Two lead batteries stand in an open-topped steel case on the side of a greenhouse sprayer. The case needs a cover.

- The case is 170 x 320 mm outside and 220 mm high, with upright walls.
- Each 170 mm end wall has an M5 thread at its middle, 209 mm above the case's underside.
- Batteries, poles and fuse stay below 200 mm.
- Charging can give off gas, which must escape without help.
- Spray falls from above and from the side, and mustn't run in over the rim.
- The cover comes off for checking the batteries, so it has to go on again easily over painted walls.
- It bears no load beyond a hand.

120 covers a year.

Keeping spray out while letting gas go suggests an overlapping lid without a seal. The lid is a shallow pan with 23 mm skirts, which carry water past the rim. At each corner the skirts stop 3.6 mm short of the outside. These open corners spare four corner welds, but they are too small to vent the case. With the lid in the middle of its play they end over the case's walls, but when it lies to one side about 1 mm of a corner is inside them, so a few drops may enter there; that needs a spray test.

If the lid lay on the rim, the gas would have only these corners: under 10 mm² in all. The two batteries, 12 V 32 Ah each, have 12 cells. At 8 mA per Ah of gassing current they want 0.05 x 12 x 0.256 = 0.15 m³/h of fresh air, and at the usual 28 cm² per m³/h that takes 430 mm² for the way in and as much for the way out. With less, hydrogen could gather round the fuse.

So four rubber pads, 10 x 20 mm and 3 mm thick, hold the flat off the rim. They are glued under it at both ends of each long skirt, right against the skirt, with the upper edge bevelled 1 mm to clear the bend. Set further in, they could slip off the 1.2 mm rim when the lid lies to one side. The gas goes over the rim and down the gap behind the skirts. After painting that is 1.34 mm wide, and the pads leave 900 mm of its length free: about 1200 mm², against 860 mm² for both ways together. Folding can take 1 mm of the play over the width and over the length, which would leave a gap of 0.84 mm and only about 760 mm². So each painted lid is measured against its case, and is used only if it is at least 2 mm wider and longer inside than the case is outside: that keeps 900 mm². The spray test must cover this gap too.

The pan measures 175.4 x 325.4 mm outside. In 1.2 mm DC01 that leaves 1.5 mm on each side of the case. With 0.3 mm, paint of 0.08 mm on lid and wall would take half of it, and the 0.28 mm left over the whole width wouldn't cover the folding, which can put lid and case out by 0.5 mm each. Some lids would jam. With 1.5 mm, 2.68 mm is left after painting, which covers that 1 mm and lets the lid go on easily.

One 5.5 mm hole in each end skirt, 15.2 mm below the top, meets the case's thread, so two screws hold the lid. The blank is laser-cut and folded four times, then powder coated. A drawn lid would need a press tool.

The screws are turned in only until their heads touch the skirts, as pulling them tight would bend the skirts inward; medium thread locker keeps them from working loose. The pads are glued in after coating; the model shows the sheet without them.

The part in CadQuery (millimetres):

```python
"""Battery lid. Drawn upside down: z = 0 is its top face. Its open corners spare four welds."""

import cadquery as cq

BOX_T = 1.2
PACK_W = 170
PACK_L = 320
PACK_H = 220
LID_SKIRT, LID_PLAY, LID_SCREW_Z = 23, 1.5, 209     # the play is for paint and folding, and lets the gas out
LID_PAD = 3                                         # rubber pads, glued in after coating and not drawn, stand on the rim
LID_Z = PACK_H + LID_PAD + BOX_T
CLEAR = {3: 3.4, 4: 4.5, 5: 5.5, 6: 6.6, 8: 9, 10: 11, 12: 13}


def channel(width, height, t, plane):
    """The section of a folded sheet; the inner radius is one thickness."""
    x, r = width / 2, 2 * t
    return (
        cq.Workplane(plane)
        .moveTo(-x, height)
        .lineTo(-x, r)
        .tangentArcPoint((-x + r, 0), relative=False)
        .lineTo(x - r, 0)
        .tangentArcPoint((x, r), relative=False)
        .lineTo(x, height)
        .lineTo(x - t, height)
        .lineTo(x - t, r)
        .tangentArcPoint((x - r, t), relative=False)
        .lineTo(-x + r, t)
        .tangentArcPoint((-x + t, r), relative=False)
        .lineTo(-x + t, height)
        .close()
    )


LID_W, LID_L = (size + 2 * (BOX_T + LID_PLAY) for size in (PACK_W, PACK_L))


def corner_notch(t):
    """How far a pan's walls end short of its outside."""
    return 3 * t


def pan(width, length, height, t):
    """Four folded walls on a floor with notched corners."""
    sides = channel(width, height, t, "XZ").extrude(length / 2 - corner_notch(t), both=True)
    ends = channel(length, height, t, "YZ").extrude(width / 2 - corner_notch(t), both=True)
    return sides.union(ends)


LID_HOLE_Z = LID_Z - LID_SCREW_Z

screw_holes = (
    cq.Workplane("XZ", origin=(0, 0, LID_HOLE_Z))
    .circle(CLEAR[5] / 2)
    .extrude(LID_L / 2, both=True)
)
lid = pan(LID_W, LID_L, LID_SKIRT, BOX_T).cut(screw_holes)

result = lid
```
